A hollow motor shaft for a robot's wrist, up to 6,000 rpm, 0.9 N m at peak. A slowly turning cable tube, 11 mm outside, passes through it and must not touch. Along the axis, from the gear's mounting face, plus toward the output, it carries:

- +15.3 to +12.3: lip seal for a 14 mm track
- +11 to +2: the gear's wave generator, 16 mm bore with a flat, glued
- +1.5 to -1.5: lip seal for a 17 mm track
- -2 to -7 and -28 to -33: bearings 6803, 17 mm bore, pressed on
- -10 to -26: magnet rotor, 26 mm bore, glued
- -37.5 to -46: brake disc, 16 mm bore with a flat, 0.5 N m, slid on from the rear
- -52.7 to -56.7: encoder magnet ring, 14 mm bore, glued, whose height matters

The seals keep grease from motor and brake for 24,000 hours. We build 600 a year.

At 6,000 rpm the 17 mm seal track runs at 5.3 m/s, and a soft shaft would be grooved by the lip. That calls for a steel that can be hardened: 42CrMo4, turned from quenched and tempered bar. The front 18 mm, which holds both tracks, are induction-hardened to 55 HRC. Tracks, bearing seats and the wave generator's seat are then plunge-ground in one holding, so they run true together. Each ground step ends in a relief 1 mm wide and 0.2 mm deep for the wheel; the 17 mm track and the front bearing share one. They don't share one diameter. The bearing's seat is 17.01 mm, and the bearing gets there across the track: at the same size it could score the track lengthwise, and grease would creep along the scores under the lip. So the track is ground to 16.95 mm from +2 to -1.5, which the bearing passes freely and the seal allows. From there a slope 0.3 mm long leads the bearing up to its seat.

The bore is 12 mm, 0.5 mm clear of the cable tube all round. The 14 mm nose keeps a wall of 1 mm, 0.8 mm at its relief, but no torque passes there. The seal's lip is about 13 mm wide before it is stretched, and the nose enters it from the grease side, against its edge. A plain 0.3 mm chamfer, down to 13.4 mm, could fold or cut that edge. So the nose's last 1.2 mm slope at 30 degrees to the axis, down to 12.6 mm, with rounded edges; the track from +12 to +13.7 is left for the lip. The slope thins the wall to 0.3 mm at the very end, which would overheat in induction hardening, so it is ground after that, with the track.

Every part that is pressed or glued on has its own shoulder. The bearings stop at 19 mm steps, the magnet rotor at a 29 mm collar, and the encoder ring at the step from 16 to 14 mm, which sets its height. The diameters fall toward the rear, so brake and ring slide on from there. Flats 0.8 mm deep are milled for wave generator and brake.

The model, in CadQuery:

```python
"""Wrist rotor shaft."""

import math
import cadquery as cq

PLAY = 0.04
GRIP = 0.02
SHAFT = 16
BORE = 12
SHAFT_FLAT = 0.8
SHIELD_END = 37
ROTOR_BORE = 26
MOTOR_FROM = 10
MOTOR_TO = 26
BEARING_BORE = 17
BEARING_WIDTH = 5
BEARING_PLACES = (7, 33)
NOSE_SEAL = (14, 20, 3)
SHAFT_RELIEF = (1, 0.2)
NOSE_SLOPE, NOSE_ROUNDS = (1.2, 30), (0.2, 0.5)  # into the seal's lip: length and degrees to the axis; radii at its end and foot
SEAL_TRACK = (16.95, 2, -1.5)  # diameter, from, to; the front bearing passes it freely
SHAFT_TIP = 11
SHAFT_NOSE = 15
BOARD_PLACE = 58
MAGNET_BORE = 14
MAGNET_THICK = 4
SHAFT_END = BOARD_PLACE - 1.3  # the sensors are 0.9 high and stand 0.4 off the magnet ring


def spin(profile):
    """Revolves a profile of (radius, height) about Z."""
    return cq.Workplane("XZ").polyline(profile).close().revolve(360, (0, 0), (0, 1))


SHIELD_NOSE = BEARING_WIDTH - BEARING_PLACES[1]
MAGNET_FROM = SHAFT_END - MAGNET_THICK
SHAFT_STEPS = [(NOSE_SEAL[0], SHAFT_NOSE, SHAFT_TIP), (SHAFT - PLAY / 2, SHAFT_TIP, 2),
               (BEARING_BORE + GRIP / 2, 2, -BEARING_PLACES[0]),
               (BEARING_BORE + 2, -BEARING_PLACES[0], 2 - MOTOR_FROM), (ROTOR_BORE + 3, 2 - MOTOR_FROM, -MOTOR_FROM),
               (ROTOR_BORE - PLAY, -MOTOR_FROM, -MOTOR_TO), (BEARING_BORE + 2, -MOTOR_TO, SHIELD_NOSE),
               (BEARING_BORE + GRIP / 2, SHIELD_NOSE, -SHIELD_END), (SHAFT - PLAY / 2, -SHIELD_END, -MAGNET_FROM),
               (MAGNET_BORE - PLAY, -MAGNET_FROM, -SHAFT_END)]  # diameter, from, to
SHAFT_FLATS = [(2, SHAFT_TIP), (-MAGNET_FROM, -SHIELD_END)]
GROUND_STEPS = [*SHAFT_STEPS[:3], SHAFT_STEPS[7]]  # nose, wave generator, front seal and bearing, rear bearing
RELIEF_PLACES = [(d, low if top > 0 else top - SHAFT_RELIEF[0]) for d, top, low in GROUND_STEPS]  # diameter, lower edge


def shaft_profile():
    wall = []
    for (d, top, low), before, after in zip(SHAFT_STEPS, [(0,)] + SHAFT_STEPS, SHAFT_STEPS[1:] + [(0,)]):
        r = d / 2
        wall += [(r - 0.3, top), (r, top - 0.3)] if d > before[0] else [(r, top)]
        wall += [(r, low + 0.3), (r - 0.3, low)] if d > after[0] else [(r, low)]
    (length, angle), r = NOSE_SLOPE, NOSE_SEAL[0] / 2
    wall[:2] = [(r - length * math.tan(math.radians(angle)), SHAFT_NOSE), (r, SHAFT_NOSE - length)]
    return [(BORE / 2, SHAFT_NOSE), *wall, (BORE / 2, -SHAFT_END)]


shaft = spin(shaft_profile())
slope_foot = SHAFT_NOSE - NOSE_SLOPE[0]
shaft = (
    shaft.edges("%CIRCLE")
    .filter(lambda e: abs(e.Center().z - slope_foot) < 0.01)
    .fillet(NOSE_ROUNDS[1])
)
shaft = shaft.faces(">Z").edges(cq.selectors.RadiusNthSelector(1)).fillet(NOSE_ROUNDS[0])

r, top, low = SEAL_TRACK[0] / 2, *SEAL_TRACK[1:]
# Behind the track, a slope of 1 in 10 leads the bearing up to its seat
shaft = shaft.cut(spin([(r, top), (r, low), (r + 0.1, low - 1), (r + 0.1, top)]))

for d, low in RELIEF_PLACES:
    relief = (
        cq.Workplane("XY", origin=(0, 0, low))
        .circle((d + 1) / 2)
        .circle(d / 2 - SHAFT_RELIEF[1])
        .extrude(SHAFT_RELIEF[0])
    )
    shaft = shaft.cut(relief)

for low, high in SHAFT_FLATS:
    flat = (
        cq.Workplane("XY", origin=(SHAFT / 2 - SHAFT_FLAT + 2, 0, low))
        .rect(4, SHAFT)
        .extrude(high - low)
    )
    shaft = shaft.cut(flat)

result = shaft
```
